Each front leg of a wheeled walking frame ends in a steel plate, 60 x 88 x 5 mm, with a bought swivel castor under it. Four M6 screws come up through castor and plate at 44 x 70 mm about the leg's axis, and stand 6 mm out of the plate's top. The leg's tube, 46 mm outside, is welded upright in the middle of that face, so a spanner hardly gets in. Design the piece that receives one pair of screws: 44 mm apart, on a line 35 mm from the axis. Castors are changed in service, from below only. A castor carries up to 700 N, 34 mm off its swivel axis. The base is painted after welding and wiped with disinfectant. Two pieces per castor, two such castors: 400 a year.

The screws must find a thread that cannot turn or drop when a castor is changed. One strip with both threads, welded to the plate, does that and replaces two loose nuts. It is S235 like the plate, laser cut, tapped M6 and tumbled, then powder coated with the base. Its threads are plugged for the coating, as powder in them would jam the screws.

The load tilts the castor with 700 × 34 = 24 N m. Over 44 mm and two screws that is about 270 N each, little for M6. At 6 mm thick the strip uses all of the screw that stands out.

The outline is 56 × 13 mm. That leaves 5.5 mm to the leg's tube, 2.5 mm to the plate's end and 2 mm at each side, so a small weld bead fits. The corners have a 2 mm radius.

CAD program (FreeCAD, mm):

```python
"""Castor strip. Welded on a castor plate, it takes two of the castor's screws.

The plate's top is z = 0. The origin is midway between the two screws, 35 mm from the leg's axis.
"""

import FreeCAD as App
import Part
from FreeCAD import Vector

CASTOR_HOLES = (44, 70)
CASTOR_STRIP, CASTOR_STRIP_R = (56, 13, 6), 2
SIDES = (-1, 1)
STRIP_HOLES = [(s * CASTOR_HOLES[0] / 2, 0) for s in SIDES]

length, width, thickness = CASTOR_STRIP
nut = Part.makeBox(length, width, thickness, Vector(-length / 2, -width / 2, 0))
corners = [e for e in nut.Edges if e.BoundBox.ZLength > thickness / 2]
nut = nut.makeFillet(CASTOR_STRIP_R, corners)
for x, y in STRIP_HOLES:
    nut = nut.cut(Part.makeCylinder(6 / 2, thickness, Vector(x, y, 0)))  # M6

result = nut
Part.show(result)
```
